A capsule slip ring hangs below the vertical pan axis of a camera mount, and this part holds its still half, on centre, from two M3 threaded spacers whose ends lie in one plane, 24 mm to either side of the axis and 24 mm behind it. The slip ring has a flange 44.5 mm across and 2.5 mm thick with three 3.4 mm holes on a radius of 17.5 mm, at 30°, 150° and 270° when the spacers lie toward 90°; its 12 mm rotor passes up through the part and turns without end. It weighs 32 g, its leads may be tugged with 10 N, the place is dry and enclosed, and 100 a year are wanted.

The load is tiny, so the shape follows the holes. A flat plate of 2 mm 5052 sheet, laser-cut and tumbled, is enough. A 10 N tug on the axis, 24 mm from the spacers, bends it with 0.24 N m, which is about 7 MPa across the spacer holes.

The plate is 62 mm wide at the spacers and narrows to about 32 mm at the single far screw. The middle hole is 16 mm, so the 12 mm rotor has 2 mm of room all round.

The slip ring goes on last, from below, when the plate's upper side is out of reach. Its three M3 threads are therefore press nuts in 4.2 mm holes. The spacers get 3.4 mm clearance holes, whose play lets the slip ring be centred on the axis.

The part in build123d (millimetres):

```python
"""Slip ring plate. z runs up the pan axis, and y toward the spacers, whose ends lie at z = -89.6."""

import math
from build123d import *

BOTH = (1, -1)
SHEET = 2
CLEAR = {3: 3.4, 4: 4.5, 5: 5.5, 6: 6.6}  # ISO 273, medium
NUT_HOLE = {3: 4.2, 4: 5.4, 5: 6.4, 6: 8.7}  # self-clinching nuts
BOARD_T = 1.6
BLOCK_BOLTS = 48
CASE_END = -66
READER_AT = -78


def polar(r, degrees):
    return r * math.cos(math.radians(degrees)), r * math.sin(math.radians(degrees))


def seat(point, normal, across=None):
    """A place on a face, with z pointing out of it."""
    return Plane(origin=point, x_dir=across, z_dir=normal).location


UP = (0, 0, 1)
DOWN = (0, 0, -1)
READER_POSTS = [seat((s * BLOCK_BOLTS / 2, BLOCK_BOLTS / 2, CASE_END - SHEET), DOWN) for s in BOTH]
SLIP_POST = 10
SLIP_PLATE_AT = READER_AT - BOARD_T - SLIP_POST
SLIP_SCREWS = [seat((*polar(17.5, 30 + 120 * k), SLIP_PLATE_AT - SHEET - 2.5), DOWN) for k in range(3)]


def shifted(points, by, closed):
    """Each corner moved so that the sides lie further to the left; with the sense of its turn."""
    flat, out = [Vector(p[0], p[1]) for p in points], []
    for k, p in enumerate(flat):
        a = (p - flat[k - 1] if closed or k else flat[1] - p).normalized()
        b = (flat[(k + 1) % len(flat)] - p).normalized() if closed or k < len(flat) - 1 else a
        q = p + Vector(-a.Y - b.Y, a.X + b.X) * (by / (1 + a.dot(b)))
        out.append((q.X, q.Y, a.cross(b).Z))
    return out


def outline(points, grow=0):
    """A closed sketch through corners (x, y), (x, y, radius) or (x, y, -chamfer); one that runs anticlockwise can be grown all round."""
    if grow:
        points = [(x, y, p[2] + math.copysign(1, turn) * grow if len(p) > 2 else 0) for p, (x, y, turn) in zip(points, shifted(points, -grow, True))]
    flat, corners = [Vector(p[0], p[1]) for p in points], []
    for k, p in enumerate(flat):
        size = points[k][2] if len(points[k]) > 2 else 0
        a, b = (flat[k - 1] - p).normalized(), (flat[(k + 1) % len(flat)] - p).normalized()
        half = math.radians(a.get_angle(b)) / 2
        leg = size / math.tan(half) if size > 0 else -size
        corners.append((p + a * leg, p + (a + b).normalized() * (size / math.sin(half) - size) if size > 0 else None, p + b * leg))
    with BuildSketch() as sketch:
        with BuildLine():
            for (_, _, last), (start, middle, end) in zip(corners[-1:] + corners, corners):
                if (start - last).length > 1e-6:
                    Line(last, start)
                if middle is not None:
                    ThreePointArc(start, middle, end)
                elif (end - start).length > 1e-6:
                    Line(start, end)
        make_face()
    face = sketch.face()
    return face if face.normal_at().Z > 0 else -face


def prism(sketch, plane, start, end, mode=Mode.ADD, taper=0):
    """Extrudes a sketch along the plane's normal, from start to end."""
    extrude(plane.offset(start) * sketch, abs(end - start), plane.z_dir * math.copysign(1, end - start), taper=taper, mode=mode)


def drill(places, d, depth, start=0):
    """Plain holes from start to depth under each seat."""
    with Locations(*within_each(places, Pos(0, 0, -(start + depth) / 2))):
        Cylinder(d / 2, depth - start, mode=Mode.SUBTRACT)


def within_each(places, move):
    return [p * move for p in places]


with BuildPart() as plate:
    prism(outline([(-31, 31, 6), (-31, 10, 10), (-12, -25, 10), (12, -25, 10), (31, 10, 10), (31, 31, 6)]), Plane.XY, SLIP_PLATE_AT - SHEET, SLIP_PLATE_AT)
    drill([seat((0, 0, SLIP_PLATE_AT), UP)], 16, SHEET)
    drill(READER_POSTS, CLEAR[3], 0, -50)
    drill(SLIP_SCREWS, NUT_HOLE[3], 6)

result = plate.part
```
